Wires pass through the middle of a small robot joint, inside a motor shaft that turns at up to 3000 rpm. Something must shield them, turn with the slow output, and carry the output's angle to a sensor at the rear. 900 a year.

Positions along the axis, from the output flange's outer face:

- Flange: 9 mm bore from 10 to 25, with a step to 8 mm at 10.
- Lip seal in the motor shaft: for 9 mm, from 34 to 37; it keeps the gear's grease in.
- Ball bearing in the motor shaft: 9 mm bore, from 69.7 to 72.7.
- Encoder hub: 8.96 mm bore, pressed on from 73.2 to 78.2, where a lip inside it meets the tube's end.

The largest plug on the wires is 7.2 mm across its corners and must pass. The torque is only the drag of seal and bearing, and the rub of the wires as they twist.

The plug asks for more than 7.2 mm inside, and seal and bearing allow 9 mm outside. A tube of 8 mm bore and 8.98 mm outside fits between, with a wall of 0.49 mm. Seal, bearing and wires hardly load it.

At 3000 rpm the seal's lip rubs at 1.4 m/s, so the surface must be smooth and must not rust. Drawn 304 tube is faced and chamfered at both ends, then ground outside. One diameter serves the flange, seal, bearing and hub, so the whole length is ground in one go.

The tube is 68.2 mm long, from the flange's step to the lip inside the hub. Fifteen millimetres of it are glued into the flange, and the bearing steadies the rear. The 0.2 mm chamfers let it enter the seal without cutting the lip.

The part in OpenSCAD (millimetres):

```openscad
// Small cable tube.

$fn = 96;

face_m = 3;
tube = 9; tube_bore = 8; tube_z = 10;  // cable way
spline_w = 6; spline_z = 40;
can_floor = 2;
stack = 8; winding = 4;
pilot = 1; rear_t = 2;
board_pillar = 10;

SLIP = 0.02;  // play of a bearing ring that slides, and of a hub on the rotor shaft
RING_T = 1;
SENSOR_T = 1;
SENSOR_AIR = 0.4;
HUB_DISC = 0.9;
RUN_GAP = 0.5;

spline_top = spline_z + spline_w;
floor_z = spline_top + face_m + RUN_GAP;
stack_z = floor_z + can_floor + RUN_GAP + winding;
pilot_z = stack_z + stack + winding + RUN_GAP;
can_top = pilot_z + pilot;
rear_top = can_top + rear_t;
encoder_z = rear_top + board_pillar;
track_z = encoder_z - SENSOR_T - SENSOR_AIR;
tube_top = track_z - RING_T - HUB_DISC;

// Ground outside, for the flange's bore, its lip seal, its bearing and the output encoder's hub.
module cable_tube_section() {
    r = (tube - SLIP) / 2;
    edge = 0.2;
    polygon([
        [tube_bore / 2, tube_z],
        [r - edge, tube_z],
        [r, tube_z + edge],
        [r, tube_top - edge],
        [r - edge, tube_top],
        [tube_bore / 2, tube_top]
    ]);
}

rotate_extrude() cable_tube_section();
```
